A rover's suspension beam swings ±20 degrees on an axle that this housing carries in the side wall. Distances run outward from the wall's inner face. The wall is 15 mm thick with a 44 mm bore, and four M4 x 20 screws come through it from outside at (±22, ±17). The 20 mm axle runs in two 6804 bearings (20 x 32 x 7), at -9 to -2 and 32 to 39, with a loose spacer between their outer rings. A 23 x 30 x 4 lip seal follows at 39. The axle's 44 mm flange begins at 45; two 4 mm pins stand in from it to 41, at top and bottom on an 18.5 mm radius, and must end the swing. Inside, a lever's hub begins at -15, and its boss, up to 27 mm across, reaches in to the first bearing. The wheels load the beam with 147 N at 96.5 mm, and 88 N sideways 178 mm lower; dust is constant. Eight a year.

The outer bearing takes (147 x 102 + 88 x 178)/41 = 748 N and the inner one 601 N, which is light for a 6804. What matters is that both seats are in line, so I turn the housing from 6061 bar and bore them as one 32 mm bore, open at the inner end. Seal, bearings and spacer all go in from there. The outer bearing stops on a shoulder at 39 mm, and a groove at the inner end takes a retaining ring without lugs, which clears the lever's boss.

A 63 mm flange, 6 mm thick, lies against the wall's inside, and the screws pull it there with 5 mm of thread. The barrel ends at 44.5 mm, half a millimetre short of the axle's flange. Two arc slots, 4.2 wide and 4.5 deep, are milled in that end: the pins run in them and stop at 20 degrees, so no separate stop is needed. About 1.4 mm of wall is left on each side of a slot.

The part in build123d (millimetres):

```python
"""Pivot housing."""

import math
from typing import NamedTuple
from build123d import *

PITCH = {2: 0.4, 2.5: 0.45, 3: 0.5, 4: 0.7, 5: 0.8, 6: 1.0}
CLEARANCE = {2: 2.4, 2.5: 2.9, 3: 3.4, 4: 4.5, 5: 5.5, 2.2: 2.6, 2.9: 3.3}
PILOT = {2.2: 1.7, 2.9: 2.3}  # for tapping screws in nylon
CAP_HEAD = {2: 3.8, 2.5: 4.5, 3: 5.5, 4: 7, 5: 8.5}  # ISO 4762
SUNK_HEAD = 2.24  # ISO 10642, times d
SLIP = 0.04
LEAD_IN, REAMING = 0.5, 0.2
B6804 = (20, 32, 7)
SIDE_T = 15
SWING = 20
BOSS_D, BOSS_SPAN, BOSS_FLANGE, BOSS_SCREW_AT = 44, (-12.5, 44.5), (63, 6), (22, 17)
PIVOT_BEARING_W, PIVOT_SEAL, PIVOT_LIP_D = (-9, 32), (23, 30, 4), 25
PIVOT_CLIP = (28.9, 33.7, 1.2)  # a spiral ring without lugs, in the groove of DIN 472 for a bore of 32
STOP_R, STOP_PIN, STOP_SLOT, STOP_ANGLES = 18.5, (4, 16), (4.2, 4.5), (90, 270)


def frame(origin=(0, 0, 0), z=(0, 0, 1), x=None):
    return Location(Plane(origin, x_dir=x, z_dir=z))


def spot(place, point=(0, 0, 0)):
    """A point of a frame, seen from outside it."""
    return tuple(round(v, 4) for v in (place * Pos(*point)).position)


def way(place, direction=(0, 0, 1)):
    """A direction of a frame, seen from outside it."""
    return tuple(round(v, 6) + 0.0 for v in (Vector((place * Pos(*direction)).position) - place.position).normalized())


def corners_of(x, y, z=0, about=(0, 0)):
    return [(about[0] + i * x, about[1] + j * y, z) for i in (-1, 1) for j in (-1, 1)]


UP = (0, 0, 1)
DOWN = (0, 0, -1)


class Holes(NamedTuple):
    """Holes that enter at points, on a face that looks along out. A thread's d is its major diameter; sink is the mouth of a 90 degree countersink."""

    points: list
    out: tuple
    d: float
    depth: float
    pitch: float = 0
    blind: bool = False
    sink: float = 0
    reamed: bool = False

    def moved(self, place):
        return self._replace(points=[spot(place, p) for p in self.points], out=way(place, self.out))

    def mirrored(self):
        return self._replace(points=[(-x, y, z) for x, y, z in self.points], out=(-self.out[0], *self.out[1:]))

    @property
    def drilled(self):
        """How deep the full diameter of the drill goes."""
        return self.depth + (1.6 * self.pitch + 0.5 * self.reamed if self.blind else 0)


class Screws(NamedTuple):
    """Screws whose heads bear at seats and look along out; grip is the thickness that they clamp."""

    seats: list
    out: tuple
    d: float
    length: float
    grip: float

    def moved(self, place):
        return self._replace(seats=[spot(place, p) for p in self.seats], out=way(place, self.out))

    def within(self, place):
        return self.moved(place.inverse())

    def both_sides(self):
        return self._replace(seats=[*self.seats, *((-x, y, z) for x, y, z in self.seats)])

    def at_depth(self, depth):
        return [tuple(Vector(p) - Vector(self.out) * depth) for p in self.seats]

    def clear(self, sunk=False, skip=0):
        return Holes(self.at_depth(skip), self.out, CLEARANCE[self.d], self.grip - skip, sink=round(SUNK_HEAD * self.d + 0.05, 1) if sunk else 0)

    def counterbore(self, depth):
        return Holes(self.at_depth(-depth), self.out, CAP_HEAD[self.d] + 0.5, depth, blind=True)

    def tapped(self, through=0):
        pitch = PITCH[self.d]
        return Holes(self.at_depth(self.grip), self.out, self.d, through or round(self.length - self.grip + 1.6 * pitch, 1), pitch, not through)

    def pilot(self):
        return Holes(self.at_depth(self.grip), self.out, PILOT[self.d], self.length - self.grip + 1, blind=True)

    def places(self, *frames):
        return [place * frame(p, self.out) for place in frames or [Location()] for p in self.seats]


BOSS_SCREWS = Screws(corners_of(*BOSS_SCREW_AT, SIDE_T), UP, 4, 20, SIDE_T)


def rod(d, z0, z1, at=(0, 0), mode=Mode.ADD):
    with Locations((*at, (z0 + z1) / 2)):
        Cylinder(d / 2, abs(z1 - z0), mode=mode)


def bore(d, z0, z1, at=(0, 0)):
    rod(d, z0, z1, at, Mode.SUBTRACT)


def lead_in(*rims, size=LEAD_IN):
    """Chamfers the round edges (d, z) about the Z axis."""
    found = [e for e in edges().filter_by(GeomType.CIRCLE) for d, z in rims if abs(2 * e.radius - d) < 1e-3 and (e.arc_center - Vector(0, 0, z)).length < 1e-3]
    chamfer(found, size)


def drill(*sets):
    """Threads are plain at their major diameter; under a blind one, as under a reamed hole, lies the rest of its core hole."""
    below = (Align.CENTER, Align.CENTER, Align.MAX)
    for holes in sets:
        with Locations(*(frame(p, holes.out) * Pos(0, 0, 0.5) for p in holes.points)):
            Cylinder(holes.d / 2, holes.depth + (0.5 if holes.blind else 1), align=below, mode=Mode.SUBTRACT)
            if holes.drilled > holes.depth:
                Cylinder((holes.d - (holes.pitch or REAMING)) / 2, holes.drilled + 0.5, align=below, mode=Mode.SUBTRACT)
            if holes.sink:
                Cone(holes.d / 2 - 0.1, holes.sink / 2 + 0.5, (holes.sink - holes.d) / 2 + 0.6, align=below, mode=Mode.SUBTRACT)


PIVOT_SEAL_W = PIVOT_BEARING_W[1] + B6804[2]
BOSS_THREADS = BOSS_SCREWS.tapped(BOSS_FLANGE[1])
STOP_HALF_ANGLE = SWING - math.degrees((STOP_SLOT[0] - STOP_PIN[0]) / 2 / STOP_R)

inner, outer = BOSS_SPAN
with BuildPart() as boss:
    rod(BOSS_D - SLIP, inner, outer)
    rod(BOSS_FLANGE[0], -BOSS_FLANGE[1], 0)
    bore(B6804[1], inner, PIVOT_SEAL_W)
    bore(PIVOT_SEAL[1], PIVOT_SEAL_W, PIVOT_SEAL_W + PIVOT_SEAL[2])
    bore(PIVOT_LIP_D, inner, outer)
    bore(PIVOT_CLIP[1], PIVOT_BEARING_W[0] - PIVOT_CLIP[2] - 0.1, PIVOT_BEARING_W[0])
    lead_in((BOSS_D - SLIP, inner), (BOSS_D - SLIP, outer), (B6804[1], inner), (PIVOT_SEAL[1], PIVOT_SEAL_W), (BOSS_FLANGE[0], -BOSS_FLANGE[1]))
    with BuildSketch(Plane.XY.offset(outer)):  # the stop pins swing in these slots
        for angle in STOP_ANGLES:
            with BuildLine(mode=Mode.PRIVATE) as path:
                CenterArc((0, 0), STOP_R, angle - STOP_HALF_ANGLE, 2 * STOP_HALF_ANGLE)
            SlotArc(path.edge(), STOP_SLOT[0])
    extrude(amount=STOP_SLOT[1], dir=DOWN, mode=Mode.SUBTRACT)
    drill(BOSS_THREADS)

result = boss.part
```
